A climbing robot stands on suction cups of 50 mm diameter, and this part holds two of them 350 mm apart, one above the other and equally far from the wall. Midway between them it is fixed to a flat plate 56 mm wide along the line of the cups, which has M4 threads at ±20 mm along that line and ±10 across it. Each cup hangs on a hollow G1/8 stem (9.73 mm) with a 14 mm hexagon that clamps against the face; nothing should reach past the cups' rims. One cup may pull or push with up to 74 N square to the wall, the part should be light because it is swung at every step, and four are needed a year.

A plain strip does this: 5 mm 6061-T6, 40 mm wide and 374 long, laser-cut. It ends 12 mm beyond each cup's centre, which supports the stem's hexagon across its flats and stays well inside the 25 mm rim.

The worst bending is at the screws nearest the cup, 155 mm away. There 74 × 155 = 11,500 N·mm acts on a width of 40 − 2 × 4.5 = 31 mm, or 129 mm³, which gives 89 MPa. The alloy yields well above twice that.

Stiffness is the price of low weight: the same 74 N bends the tip about 3 mm. A flanged section would be stiffer, but heavier and more work.

Stem holes are 10 mm and screw holes 4.5. The bar is too long for the tumbler, so the mill breaks the outer edges of both faces by 0.3 mm; the holes are only deburred. The corners have a 1 mm radius.

CAD program (OpenSCAD, mm):

```openscad
// Side bar.

$fn = 96;
eps = 0.01;

M4_CLEAR = 4.5;
EDGE_BREAK = 0.3;
BAR_W = 40;
BAR_T = 5;
BAR_END = 12;
BAR_R = 1;
BAR_SCREW_X = 20;
BAR_SCREW_Y = 10;
SIDE_CUP_PITCH = 350;
STEM_HOLE = 10;
BAR_SPOTS = [for (i = [-1, 1], j = [-1, 1]) [i * BAR_SCREW_X, j * BAR_SCREW_Y]];
pitch = SIDE_CUP_PITCH;

module outline(inset = 0) {
    offset(r = BAR_R - inset)
        square([pitch + 2 * BAR_END - 2 * BAR_R, BAR_W - 2 * BAR_R], center = true);
}

module blank() {
    hull() {
        linear_extrude(BAR_T)
            outline(EDGE_BREAK);
        translate([0, 0, EDGE_BREAK])
            linear_extrude(BAR_T - 2 * EDGE_BREAK)
                outline();
    }
}

module hole(d) {
    translate([0, 0, -eps])
        cylinder(d = d, h = BAR_T + 2 * eps);
}

difference() {
    blank();
    for (x = [-pitch / 2, pitch / 2])
        translate([x, 0, 0])
            hole(STEM_HOLE);
    for (p = BAR_SPOTS)
        translate(p)
            hole(M4_CLEAR);
}
```
